Design the lower bearing support of a vertical ball screw in a robot's lift. Five a year.

Datum: the screw's axis and the support's lower face. x to the right, y to the rear.

- It is fixed to a column plate whose front face is at y 68.
- The lift's slide passes between screw and plate. It fills x −37 to 37 from y 24 back to the plate, and needs 1 mm of air.
- Bearings: an angular contact pair, 28 mm outside and 16 mm long together, put in from below and clamped by a cap with four M4 screws on a 28 × 28 mm pattern.
- The motor's adjustable plate hangs below on two M5 screws at x −58, y ±22. The motor itself stands at x −80 and beyond, and shifts up to 3 mm.
- A buffer with an M5 stud stands on top at x 33, y 0.
- A cover lies at y −32 and at x 41.
- Peak thrust: 1,080 N, up or down.

The slide blocks the straight way from screw to column, so the support goes round it: an L with one arm at x −75 to −40. That leaves 3 mm to the slide at its side and front, and 2 mm to the motor when it is shifted closest.

I mill it from 6061, 20 mm thick. The bearing seat is 15.8 mm deep, so the 16 mm pair stands 0.2 mm proud and the cap really clamps it. A 23 mm hole carries on above and leaves a shoulder.

The arm is 35 mm wide. Just ahead of its rear threads the peak thrust bends it with 25 MPa and twists it with about 19 MPa. The inner corner has a 7 mm radius, which passes the slide's corner by 1.3 mm. Two M6 screws hold the arm to the column; at the peak one of them pulls about 4.4 kN, within its preload. Because the thrust also tries to turn the arm on the plate, two 5 mm dowels stand beside the screws.

The model, in CadQuery:

```python
"""Z foot."""

import cadquery as cq


def grid(us, vs):
    return [(u, v) for u in us for v in vs]


def both(half, middle=0):
    return (middle - half, middle + half)


PITCH = {3: 0.5, 4: 0.7, 5: 0.8, 6: 1, 8: 1.25, 12: 1.75, 16: 2}
DOWEL_D = 5
DOWEL_L = 12
LEAD_IN = 0.5
THRUST_D = 28
BEARING_W = 8
HOUSING_T = 20
CAP_HOLES = grid(both(14), both(14))
THRUST_SEAT_L = 2 * BEARING_W - 0.2  # the pair stands proud, so that its cap clamps it
Z_AXIS_Y = -68
Z_BUFFER_X = 33
Z_FOOT_HOLES, Z_FOOT_DOWELS = [(-68, 14), (-47, 6)], [(-68, 5), (-47, 15)]
Z_MOTOR_X = -110
Z_MOTOR_SLOTS = grid([52], both(22))


def blind(body, face, points, d, depth):
    """Blind holes from a face whose workplane looks into the body."""
    return body.copyWorkplane(face).pushPoints(points).circle(d / 2).cutBlind(depth)


def tapped(body, face, points, size, depth):
    """Blind threads, with the core hole three pitches deeper."""
    body = blind(body, face, points, size, depth)
    return blind(body, face, points, size - PITCH[size], depth + 3 * PITCH[size])


back = -Z_AXIS_Y
bottom_face = cq.Workplane("XY")
back_face = cq.Workplane("XZ", origin=(0, back, 0))
top_face = cq.Workplane(cq.Plane(origin=(0, 0, HOUSING_T), xDir=(1, 0, 0), normal=(0, 0, -1)))

foot = (
    cq.Workplane("XY")
    .polyline([(-75, back), (-75, -30), (40, -30), (40, 21), (-40, 21), (-40, back)])
    .close()
    .extrude(HOUSING_T)
    .edges("|Z")
    .edges(cq.selectors.NearestToPointSelector((-40, 21, HOUSING_T / 2)))
    .fillet(7)
)

# The seat of a 7001 pair with its lead-in, and the threads of its cap
foot = blind(foot, bottom_face, [(0, 0)], THRUST_D, THRUST_SEAT_L)
foot = foot.cut(cq.Workplane(obj=cq.Solid.makeCone(THRUST_D / 2 + LEAD_IN, THRUST_D / 2, LEAD_IN)))
foot = blind(foot, bottom_face, [(0, 0)], 23, HOUSING_T)
foot = tapped(foot, bottom_face, CAP_HOLES, 4, 10.5)

foot = tapped(foot, back_face, Z_FOOT_HOLES, 6, 12)
foot = blind(foot, back_face, Z_FOOT_DOWELS, DOWEL_D, DOWEL_L / 2 + 1)
foot = tapped(foot, bottom_face, [(Z_MOTOR_X + u, v) for u, v in Z_MOTOR_SLOTS], 5, 12)
foot = tapped(foot, top_face, [(Z_BUFFER_X, 0)], 5, 9)

result = foot
```
